Carry the motor and gears that turn a floor robot's brush roller. Datum: output axis, at the motor's mounting face; gears lie on +z, the motor on −z.

In a line along x sit the output gear at 0, a double gear on a fixed 2 mm pin, 18 long, at 19.8, and the motor at 36. Both gear wheels are 26 mm across. The double gear's underside is at z 7.5. A cover closes the case at z 17; its outline follows yours. The output runs in a 6700 bearing, 15 × 4, at z −2 to 2. The motor has a 6.4 boss and two M3 threads 17 apart in y, which take 2 mm of a 4 mm screw.

It mounts on a wall at z 0, with an 18.8 notch round the output axis and 2.9 mm screws at (0.9, −26.2) and (−16.8, −20.1). Stall torque is 0.23 N m. 200,000 a year.

Small gears run well only if their centres stay put while the motor warms, so the case is PA6 with 30% glass. It is one injection-moulded cup with bearing, pin and motor all located from its floor.

The floor is 2 mm, which leaves just the 2 mm of screw that the motor allows. Walls are 1.6 and follow the gears closely, with about 0.7 mm of air.

The gear pin presses into a boss over 6.3 mm. For the bearing I leave the bore at 15.3 and let eight crush ribs grip it, so its size is not critical. The seat's outside, 18.6 mm, drops into the wall's notch and centres the gearbox on the roller.

Two flat feet take the mounting screws. At stall they share about 0.23 / 0.026 = 9 N. Four ears on the flanks take the cover's screws.

Over the width of each foot the wall's outside leans the other way from the rest, so that the wall grows from 1.6 mm at the rim to 1.9 at the floor. If it widened toward the rim there too, by 15 × tan 0.6° = 0.16 mm above the feet, a mould that opens along z would lock in the steel that shapes their upper faces. These strips of wall flare toward the rim by 3° a side, so that this steel closes on the other mould half along a slope and doesn't rub.

The part in OpenSCAD (millimetres):

```openscad
// Roller case.

$fn = 96;
eps = 0.01;

SIDES = [1, -1];  // the case's two flanks, at +y and -y
DRAFT = 0.6;
PILOT = 1.75;  // for 2.2 mm thread-forming screws
CLEAR = 3.3;  // for 2.9 mm screws
MODULE = 0.6;
PINION_TEETH = 12;
CLUSTER_TEETH = 42;
OUTPUT_TEETH = 54;
STAGE = MODULE * (PINION_TEETH + CLUSTER_TEETH) / 2;
LAST_STAGE = MODULE * (PINION_TEETH + OUTPUT_TEETH) / 2;
LAYER = 7.5;  // underside of the cluster's gear wheel
CASE_FLOOR = 2;
CASE_RIM = 17;
CASE_HEIGHT = 19;
CASE_WALL = 1.6;
CASE_EAR = 8;
EAR_D = 5.4;
MOTOR_ROOM = 27;  // the chamber's diameter at the motor's end
GEAR_PIN = 2;
GEAR_PIN_LENGTH = 18;
BEARING_BORE = 10;  // ball bearing 6700
BEARING_D = 15;
BEARING_WIDTH = 4;
SEAT_D = 18.6;
SEAT_LIP = 1.2;
MOTOR_BOSS = 6.4;
MOTOR_SCREWS = 17;
ROOM = 28;  // the chamber's diameter at the output's end
TUNNEL_R = 24;
ROLLER_ANGLE = 25;
ROLLER_LOBES = [67, 25];

motor_place = LAST_STAGE + STAGE;

function polar(radius, angle) = radius * [cos(angle), sin(angle)];

// Four ears, on the flanks of the case.
function flank(x) = (ROOM + (MOTOR_ROOM - ROOM) * x / motor_place) / 2 + CASE_WALL + 1.4;
case_screws = [for (x = [10, motor_place - 10], side = SIDES) [x, side * flank(x)]];
motor_screws = [for (side = SIDES) [motor_place, side * MOTOR_SCREWS / 2]];
roller_screws = [for (angle = ROLLER_LOBES) polar(TUNNEL_R + 2.2, angle - (180 - ROLLER_ANGLE))];

// A round pad or pocket: true to size at start, and narrowing toward end by the draft.
module disc(d, start, end, draft = DRAFT) {
    h = abs(end - start);
    tip = d / 2 - h * tan(draft);
    translate([0, 0, min(start, end)])
        cylinder(h = h, r1 = start < end ? d / 2 : tip, r2 = start < end ? tip : d / 2);
}

module discs(d, points, start, end, draft = DRAFT) {
    for (point = points)
        translate(point) disc(d, start, end, draft);
}

module holes(d, points, start, end) {
    discs(d, points, start, end, 0);
}

// Two circles and the tangents between them.
module link(a, d_a, b, d_b, start, end, draft = DRAFT) {
    hull() {
        translate(a) disc(d_a, start, end, draft);
        translate(b) disc(d_b, start, end, draft);
    }
}

module case_outline(grow, start, end, draft = DRAFT) {
    link([0, 0], ROOM + 2 * grow, [motor_place, 0], MOTOR_ROOM + 2 * grow, start, end, draft);
}

// The output's seat in the floor, for a 6700 bearing.
module bearing_seat() {
    seat = CASE_FLOOR - BEARING_WIDTH;
    holes(BEARING_BORE + 3, [[0, 0]], CASE_FLOOR + eps, seat - SEAT_LIP - eps);
    translate([0, 0, seat])
        linear_extrude(BEARING_WIDTH + eps)
            difference() {
                circle(d = BEARING_D + 0.3);
                // crush ribs
                for (k = [0:7])
                    rotate(45 * k)
                        translate([BEARING_D / 2 + 0.46, 0])
                            square(1, center = true);
            }
    translate([0, 0, CASE_FLOOR - 0.7])
        cylinder(h = 0.7 + eps, r1 = BEARING_D / 2 - 0.2, r2 = BEARING_D / 2 + 0.5 + eps);
}

// Feet in the plane of the case's floor, by which it is screwed down.
module case_lobes() {
    for (point = roller_screws) {
        nearest = [min(max(point[0], 0), motor_place), 0];
        link(nearest, 8.2, point, 8, 0, CASE_FLOOR, 0);
        // The steel above each foot leaves toward the rim, so the wall leans the other way there; its 3 degrees of flare are for the mould's shut-off
        intersection() {
            link(nearest, 8.2, point, 8, CASE_FLOOR, CASE_RIM, -3);
            case_outline(CASE_WALL, CASE_RIM, CASE_FLOOR, -DRAFT);
        }
    }
}

// The cup that carries the motor and the gear pins.
module gear_case() {
    difference() {
        union() {
            difference() {
                union() {
                    case_outline(CASE_WALL, CASE_RIM, 0);
                    discs(EAR_D, case_screws, CASE_RIM, CASE_RIM - CASE_EAR);
                    disc(SEAT_D, CASE_FLOOR, CASE_FLOOR - BEARING_WIDTH - SEAT_LIP);
                    case_lobes();
                }
                case_outline(0, CASE_RIM + eps, CASE_FLOOR);
            }
            discs(4.8, [[LAST_STAGE, 0]], CASE_FLOOR - eps, LAYER - 0.2);
        }
        holes(PILOT, case_screws, CASE_RIM + eps, CASE_RIM - CASE_EAR - eps);
        holes(GEAR_PIN - 0.02, [[LAST_STAGE, 0]], CASE_HEIGHT - GEAR_PIN_LENGTH, LAYER);
        bearing_seat();
        holes(MOTOR_BOSS + 0.1, [[motor_place, 0]], -eps, CASE_FLOOR + eps);
        holes(3.3, motor_screws, -eps, CASE_FLOOR + eps);
        holes(CLEAR, roller_screws, -eps, CASE_FLOOR + eps);
    }
}

gear_case();
```
